The cast foot of a robot arm is open underneath so that we can reach the first drive and its electronics. This part closes the opening against dust and splashes (IP54) and comes off for service.

Taking the foot's underside as zero and measuring upward: there is a round recess, 172 mm across and 4 mm deep, with the 148 mm opening in its middle. A foam ring sits in a seat from 148 to 156 mm across, cut 1.4 mm deeper than the recess, and pushes back lightly. Four M3 threads, 7 mm deep, lie on a 162 mm circle at 90° steps. The foot stands on a flat plate, so nothing may come below zero. No other load. 800 a year.

The only loads are the foam's light push and handling, so a flat disc of 2 mm 5052 sheet is enough. It is laser cut complete with its holes and needs no bending or machining.

At 171 mm across it drops into the 172 mm recess with 0.5 mm all round. It bears metal to metal on the ledge outside the foam, so the seat's depth sets the squeeze, and the screws can't overdo it.

Seated at the top of the 4 mm recess, the plate leaves 2 mm below it. M3 button heads are 1.65 mm high and stay clear of the surface the foot stands on. The four holes are 3.4 mm on the 162 mm circle, with 2.8 mm of metal to the edge. M3 x 8 screws reach 6 mm into the threads.

CAD program (build123d, mm):

```python
"""Bottom plate. z = 0 is its lower face, which lies 2 mm above the foot's underside; z points up into the foot."""

import math
from types import SimpleNamespace
from build123d import *

def polar(r, angle, z=None):
    x, y = r * math.cos(math.radians(angle)), r * math.sin(math.radians(angle))
    return (x, y) if z is None else (x, y, z)


def spaced(count, start=0):
    return [start + k * 360 / count for k in range(count)]


PITCH = {2: 0.4, 2.5: 0.45, 3: 0.5, 4: 0.7, 5: 0.8, 6: 1, 8: 1.25}
CLEAR = {2: 2.4, 2.5: 2.9, 3: 3.4, 4: 4.5, 5: 5.5, 6: 6.6, 8: 9}


class Sizes(SimpleNamespace):
    __hash__ = object.__hash__

    def plus(self, **more):
        return Sizes(**{**vars(self), **more})


QUARTERS = spaced(4)


def circle(r, angles):
    return [polar(r, a) for a in angles]


def hole(kind, d, spots, z, depth, thread=0, way=-1, blind=False):
    """Holes along z whose mouths lie at z and look toward way. kind: drill, flat, ream or tap."""
    return Sizes(kind=kind, d=d, spots=spots, z=z, depth=depth, thread=thread or depth, way=way, blind=blind or bool(thread))


def outline(corners):
    """The polygon through (r, z) corners; a third number chamfers that corner."""
    points = []
    for k, (r, z, *cut) in enumerate(corners):
        for other in (corners[k - 1], corners[(k + 1) % len(corners)]) if cut else ():
            share = cut[0] / math.dist((r, z), other[:2])
            points.append((r + (other[0] - r) * share, z + (other[1] - z) * share))
        points += [] if cut else [(r, z)]
    return points


def turn(corners, at=Location(), mode=Mode.ADD):
    """Revolves a half section about the z axis of at."""
    with BuildSketch(at * Plane.XZ.location) as half:
        Polygon(*outline(corners), align=None)
    return revolve(half.sketch, Axis.Z.located(at), mode=mode)


def band(r0, r1, z0, z1):
    return [(r0, z0), (r1, z0), (r1, z1), (r0, z1)]


def rod(d, length, at):
    return Solid.make_cylinder(d / 2, length, Plane(at))


def drill(holes, at=Location()):
    for h in holes:
        mouths = [at * Pos(x, y, h.z) * Rot(90 + 90 * h.way, 0, 0) for x, y in h.spots]
        add([rod(h.d, h.thread, m) for m in mouths], mode=Mode.SUBTRACT)
        if h.depth > h.thread:
            add([rod(h.d - PITCH[h.d], h.depth, m) for m in mouths], mode=Mode.SUBTRACT)


PLATE_R = 85.5
PLATE_T = 2
PLATE_CIRCLE = 81
corners = band(0, PLATE_R, 0, PLATE_T)
holes = [hole("drill", CLEAR[3], circle(PLATE_CIRCLE, QUARTERS), 0, PLATE_T)]

with BuildPart() as piece:
    turn(corners)
    drill(holes)

result = piece.part
```
